- Job: joins two legs of a ball-shaped polycarbonate cage round a small quadcopter. The legs meet end to end in a straight line.
- Datum: the middle of the seam, on the legs' axis.
- Each leg has a pocket open to the ball's inside, running 10.7 mm back from the seam. Its roof lies 1.1 mm outward of the axis and is 3.6 mm wide, with 0.45 mm corner rounds. The pocket widens to 3.85 mm at the leg's inner face, 3.8 mm inward of the axis.
- Each leg has a 2 mm cross hole, 6 mm from the seam and 1.2 mm inward of the axis.
- The second leg is lowered over the part from outside.
- Load: 100 N on the seam, estimated at 1,180 N mm of bending there.
- Nothing may stand out of the pocket into the ball.
- 90,000 a year, used in sports halls.

The seam must bend like a strut, so the pocket's whole depth should carry load. I make the link a solid bar, 3.5 wide and 4.9 deep, from the roof to the leg's inner face. The stress is 1,180 / (3.5 x 4.9² / 6) = 84 MPa, which calls for glass-filled nylon. Sprung snap fingers would split the depth and halve the strength.

It is injection moulded lying on its side, gated at one end so that the fibres run along it. Core pins form two 2 mm holes, 6 mm either side of the middle, for cross pins. They lie within 0.2 mm of mid-depth, where bending stress is lowest.

The length of 20.6 leaves 0.4 mm at each pocket's end, so the legs close on each other and not on the link. Side play at the roof is 0.1 mm in all. A 0.5 mm chamfer round the outer face guides the second leg on and clears the pocket's rounded corners. The inner end corners are rounded to 1.5.

CAD program (build123d, mm):

```python
"""Cage link. A solid splice that bears on the roofs of two legs' pockets and is pinned to both."""

from build123d import *

SOCKET_IN = 3.8
POCKET_TOP = 1.1
LINK_L, LINK_W, LINK_LEAD_IN = 20.6, 3.5, 0.5
CATCH_AT, CATCH_Z, CATCH_D = 6, -1.2, 2  # a cross hole through each leg and its link

with BuildPart() as link:
    with BuildSketch(Plane.XZ) as side:
        with Locations((0, POCKET_TOP)):
            Rectangle(LINK_L, POCKET_TOP + SOCKET_IN, align=(Align.CENTER, Align.MAX))
        fillet(side.vertices().group_by(Axis.Y)[0], 3 * LINK_LEAD_IN)
        with Locations((-CATCH_AT, CATCH_Z), (CATCH_AT, CATCH_Z)):
            Circle(CATCH_D / 2, mode=Mode.SUBTRACT)
    extrude(amount=LINK_W / 2, both=True)
    chamfer(link.edges().group_by(Axis.Z)[-1], LINK_LEAD_IN)

result = link.part
```
